The supply meets the motor's nine leads in this box, in six twist-on splices. NEC 430.12(B) asks for 275 cm³ of wiring space.

It sits on the side of the motor's shell, 168 mm outside and 202 mm long, level with the axis. From the fan end:
- Lead hole: 18 mm, at 40 mm, with a grommet through both walls.
- Two M5 weld nuts in the shell, at 24 and 56 mm. A 2 mm foam gasket seals here, squeezed to 1.4 mm.

The lid is a pan of 76.7 x 107.7 mm inside, its long side upright, with a 5 mm lip. Four M4 screws hold it, on 62 x 93 mm, over another 2 mm gasket squeezed to 1.4 mm.

Conduit of 1/2 in enters from below through a 22.2 mm hole. The supply's earth wire needs an M4 screw. Stay on the shell's length and within 169 mm of the axis. Condensation and splashes occur. 3,000 a year.

The space for splices decides the wall. The lid limits the outside to 75.5 x 106.5 mm, and die-cast A380 can be held to 2 mm there. With 42 mm of depth the inside is about 69.8 cm² x 4 cm = 279 cm³, less 7 for draft, plus 8 under the lid: roughly 280 cm³. That is little above 275, so it should be measured.

The aluminium also carries the earth connection. A boss 11 mm high takes the M4 earth screw, clear of the floor.

The back is flat, with a saddle of 48 x 30 mm curved to the shell. A 2 mm rim round its gasket pocket meets the steel when the foam is down to 1.4 mm. At the lid, 7 mm posts round the screws stand 1.4 mm above the rim and do the same. Neither gasket can be crushed by overtightening.

The lid screws sit in corner lugs, which leaves the middle free for wires. The walls have 1.5° of draft, so the box leaves the die without slides.

The part in FreeCAD (millimetres):

```python
"""Conduit box.

z = 0 is its back; Z points away from the motor, X to the pump and Y up.
The origin is level with the motor's axis, 49.5 mm from the shell's fan end.
BOX_X and LEAD_X are places along the whole pump, where the shell's fan end lies at -352.
"""

import math
import FreeCAD as App
import Part
from FreeCAD import Vector

EARTH_TAP = (4, 9, 3.3, 10.5)
MOTOR_D = 168
M5_CLEAR = 5.5
MOTOR_R = MOTOR_D / 2
BOX_X, BOX_WIDTH, BOX_HEIGHT, BOX_CORNER = -302.5, 75.5, 106.5, 8
BOX_BACK, BOX_DEPTH = 87, 42  # its back, from the axis
BOX_WALL = 2  # leaves the room for splices of NEC 430.12(B)
GASKET_GAP = 1.4
LID_STOP_D = 7
SADDLE_RIM = 2
LID_SCREWS_ALONG, LID_SCREWS_UP, LID_THREAD = 62, 93, 8
LEAD_X, LEAD_HOLE, BOX_SCREW_PITCH, SADDLE = -312, 18, 32, (48, 30, 8)
CONDUIT_HOLE = 22.2  # for 1/2 in conduit
EARTH_AT = (20, -34)
EARTH_BOSS = 11


def outline(corners, z, inset=0):
    """A wire at height z through square corners (x, y, radius), given counterclockwise, moved inward by inset."""
    arcs = []
    for i, (x, y, radius) in enumerate(corners):
        corner = Vector(x, y, z)
        back = (Vector(*corners[i - 1][:2], z) - corner).normalize()
        ahead = (Vector(*corners[(i + 1) % len(corners)][:2], z) - corner).normalize()
        turn = 1 if ahead.cross(back).z > 0 else -1  # -1 at a corner that points inward
        corner = corner + (back + ahead) * (inset * turn)
        radius -= inset * turn
        arcs.append((corner + back * radius,
                     corner + (back + ahead) * (radius * (1 - math.sqrt(0.5))),
                     corner + ahead * radius))
    edges = []
    for arc, following in zip(arcs, arcs[1:] + arcs[:1]):
        edges.append(Part.Arc(*arc).toShape())
        edges.append(Part.LineSegment(arc[2], following[0]).toShape())
    return Part.Wire(edges)


def tapered(corners, z, depth, taper):
    """A solid from the outline at z downward, narrowing by taper degrees a side."""
    inset = depth * math.tan(math.radians(taper))
    return Part.makeLoft([outline(corners, z), outline(corners, z - depth, inset)], True, True)


def rectangle(length, width, radius, x=0):
    """The corners of a rounded rectangle about (x, 0)."""
    a, b = length / 2, width / 2
    return [(x + a, -b, radius), (x + a, b, radius), (x - a, b, radius), (x - a, -b, radius)]


def tapped_hole(d, depth, drill, drill_depth):
    """The room of a tapped hole, from z = 0 downward, ending in the point of a 140 degree drill."""
    point = 0.182 * drill
    thread = Part.makeCylinder(d / 2, depth, Vector(0, 0, -depth))
    bore = Part.makeCylinder(drill / 2, drill_depth, Vector(0, 0, -drill_depth))
    tip = Part.makeCone(0, drill / 2, point, Vector(0, 0, -drill_depth - point))
    return thread.fuse([bore, tip]).removeSplitter()


LEAD_AT = LEAD_X - BOX_X
BOX_SCREW_SPOTS = [(LEAD_AT + way * BOX_SCREW_PITCH / 2, 0) for way in (-1, 1)]
LID_SCREW_SPOTS = [(a * LID_SCREWS_ALONG / 2, b * LID_SCREWS_UP / 2) for a in (-1, 1) for b in (-1, 1)]
BOX_GASKET = [SADDLE[0] - 2 * SADDLE_RIM, SADDLE[1] - 2 * SADDLE_RIM, SADDLE[2] - SADDLE_RIM]
BOX_TAPER = 1.5
EARTH_Z, LID_Z = BOX_WALL + EARTH_BOSS, BOX_DEPTH + GASKET_GAP


def box_mouth():
    """The box's opening, with a lug in each corner."""
    x1, x2 = (LID_SCREWS_ALONG - 9) / 2, BOX_WIDTH / 2 - BOX_WALL
    y1, y2 = (LID_SCREWS_UP - 9) / 2, BOX_HEIGHT / 2 - BOX_WALL
    points = [(x2, -y1), (x2, y1), (x1, y1), (x1, y2), (-x1, y2), (-x1, y1),
              (-x2, y1), (-x2, -y1), (-x1, -y1), (-x1, -y2), (x1, -y2), (x1, -y1)]
    return [(x, y, 3.5) for x, y in points]


def motor_barrel(radius):
    """A cylinder about the motor's axis, in the box's frame."""
    barrel = Part.makeCylinder(radius, 2 * BOX_WIDTH)
    barrel.Placement = App.Placement(Vector(-BOX_WIDTH, 0, -BOX_BACK), App.Rotation(Vector(0, 1, 0), 90))
    return barrel


def conduit_box_body():
    """As it leaves the die."""
    gasket_room = tapered(rectangle(*BOX_GASKET, LEAD_AT), 0, 6, -2 * BOX_TAPER)
    gasket_room = gasket_room.common(motor_barrel(MOTOR_R + GASKET_GAP))

    box = tapered(rectangle(BOX_WIDTH, BOX_HEIGHT, BOX_CORNER), BOX_DEPTH, BOX_DEPTH, BOX_TAPER)
    box = box.makeFillet(1.2, [e for e in box.Edges if e.CenterOfMass.z < 0.01])

    # saddle on the shell
    box = box.fuse(tapered(rectangle(*SADDLE, LEAD_AT), 0, 6, BOX_TAPER)).removeSplitter()
    saddle_root = [e for e in box.Edges
                   if abs(e.CenterOfMass.z) < 0.01
                   and abs(e.CenterOfMass.x - LEAD_AT) < SADDLE[0] / 2 + 0.1
                   and abs(e.CenterOfMass.y) < SADDLE[1] / 2 + 0.1]
    box = box.makeFillet(0.8, saddle_root)
    box = box.cut(motor_barrel(MOTOR_R))
    box = box.cut(gasket_room)

    box = box.cut(tapered(box_mouth(), BOX_DEPTH, BOX_DEPTH - BOX_WALL, BOX_TAPER))
    box = box.makeFillet(1, [e for e in box.Edges if abs(e.CenterOfMass.z - BOX_WALL) < 0.1])

    boss = Part.makeCone(4.5, 4.2, EARTH_BOSS + 1, Vector(*EARTH_AT, BOX_WALL - 1))
    box = box.fuse(boss).removeSplitter()
    boss_root = Vector(*EARTH_AT, BOX_WALL)
    box = box.makeFillet(0.8, [e for e in box.Edges if e.CenterOfMass.distanceToPoint(boss_root) < 0.1])

    for x, y in LID_SCREW_SPOTS:  # the lugs are cored through, by pins that meet
        box = box.cut(Part.makeCone(3.3, 2.6, LID_Z - LID_THREAD, Vector(x, y, 0)))
    for x, y in LID_SCREW_SPOTS:
        stop = Part.makeCone(LID_STOP_D / 2, LID_STOP_D / 2 - 0.1, GASKET_GAP, Vector(x, y, BOX_DEPTH))
        box = box.fuse(stop).removeSplitter()
        box = box.cut(Part.makeCone(1.35, 1.55, LID_THREAD, Vector(x, y, LID_Z - LID_THREAD)))
    return box.cut(Part.makeCone(LEAD_HOLE / 2 + 0.3, LEAD_HOLE / 2, 6, Vector(LEAD_AT, 0, BOX_WALL - 6)))


box = conduit_box_body()
box = box.cut(tapped_hole(*EARTH_TAP).translated(Vector(*EARTH_AT, EARTH_Z)))
for x, y in BOX_SCREW_SPOTS:
    box = box.cut(Part.makeCylinder(M5_CLEAR / 2, 2 * BOX_DEPTH, Vector(x, y, -BOX_DEPTH)))
for x, y in LID_SCREW_SPOTS:
    box = box.cut(Part.makeCylinder(2, LID_THREAD, Vector(x, y, LID_Z - LID_THREAD)))  # M4
box = box.cut(Part.makeCylinder(CONDUIT_HOLE / 2, 6, Vector(0, -BOX_HEIGHT / 2, BOX_DEPTH / 2), Vector(0, 1, 0)))

result = box
Part.show(result)
```
